This member ties together the rear ends of the two legs under a welding positioner. It also carries the rear wall and anchors some cables. One goes into each machine, 60 a year.

Positions are from the member's own middle: x forward, y across, z up.

1. The legs' inner faces stand at y = -450 and 450. They are 160 high, from z = -80 to 80, and their rear ends lie at x = -60.
2. A 6 mm rear wall stands on top at z = 80, with its outer face at x = -50.
3. Three cable clips sit on top, each held by an M6 screw, at x = 43 and y = -322, -245 and -120.
4. Two M8 earth bolts go in at x = 31.5, y = -195 and -60.
5. The side walls load the legs off centre, which puts up to 0.7 kN m of bending into each end.
6. Legs and rear wall never come off again.

Bending of 0.7 kN m is little for any section that fills the legs' height. I use S235 box section, 120 × 160 × 8, where it causes about 4 MPa. Strength doesn't set the size. The height gives a full-depth weld at each leg and a top level with theirs, and the width gives the rear wall a flat to stand on.

The member is sawn square to 900 mm. Its top is flat from x = -50 to 50, so the rear wall starts just where the corner radius ends, and the clip holes at x = 43 are still on the flat.

The 8 mm wall takes the M6 and M8 threads directly, with no nuts inside a tube that nobody can reach. Welding closes both ends against the legs, so an 8 mm hole in the underside lets the hot air out.

The part in OpenSCAD (millimetres):

```openscad
// Rear cross member.

$fn = 96;
eps = 0.01;

LEG_W = 120;
LEG_H = 160;
LEG_WALL = 8;
LEG_R = 10;
LEG_Y = 510;
REAR_X = -1095;
VENT_D = 8;
CROSS_X = REAR_X + LEG_W / 2;
CROSS_L = 2 * LEG_Y - LEG_W;
WELD_SOCKET_Y = -340;
TURN_SOCKET_Y = -260;
WELD_CABLE_D = 18;
TURN_CABLE_D = 12;
FRAME_EARTHS = [[-1003.5, -195], [-1003.5, -60]];
EARTH_CLIP_Y = -120;
FLOOR_CLIP_X = -992;

// From a P-clip's screw to the middle of its cable.
function clip_reach(cable_d) = cable_d / 2 + 9;

FLOOR_CLIPS = [
    [FLOOR_CLIP_X - CROSS_X, TURN_SOCKET_Y + clip_reach(TURN_CABLE_D)],
    [FLOOR_CLIP_X - CROSS_X, WELD_SOCKET_Y + clip_reach(WELD_CABLE_D)],
    [FLOOR_CLIP_X - CROSS_X, EARTH_CLIP_Y]
];
FLOOR_EARTHS = [for (p = FRAME_EARTHS) [p[0] - CROSS_X, p[1]]];

// Plain holes that go down from z = 0.
module holes(points, d, deep) {
    for (p = points)
        translate([p[0], p[1], -deep])
            cylinder(d = d, h = deep + eps);
}

module rounded_rectangle(w, h, r) {
    offset(r = r)
        square([w - 2 * r, h - 2 * r], center = true);
}

module box_section() {
    difference() {
        rounded_rectangle(LEG_W, LEG_H, LEG_R);
        rounded_rectangle(LEG_W - 2 * LEG_WALL, LEG_H - 2 * LEG_WALL, LEG_R - LEG_WALL);
    }
}

module front_cross_member() {
    difference() {
        rotate([90, 0, 0])
            linear_extrude(height = CROSS_L, center = true)
                box_section();
        translate([0, 0, -LEG_H / 2])
            rotate([180, 0, 0])
                holes([[0, 0]], VENT_D, 2 * LEG_WALL);
    }
}

module rear_cross_member() {
    difference() {
        front_cross_member();
        translate([0, 0, LEG_H / 2]) {
            holes(FLOOR_CLIPS, 6, 2 * LEG_WALL);
            holes(FLOOR_EARTHS, 8, 2 * LEG_WALL);
        }
    }
}

rear_cross_member();
```
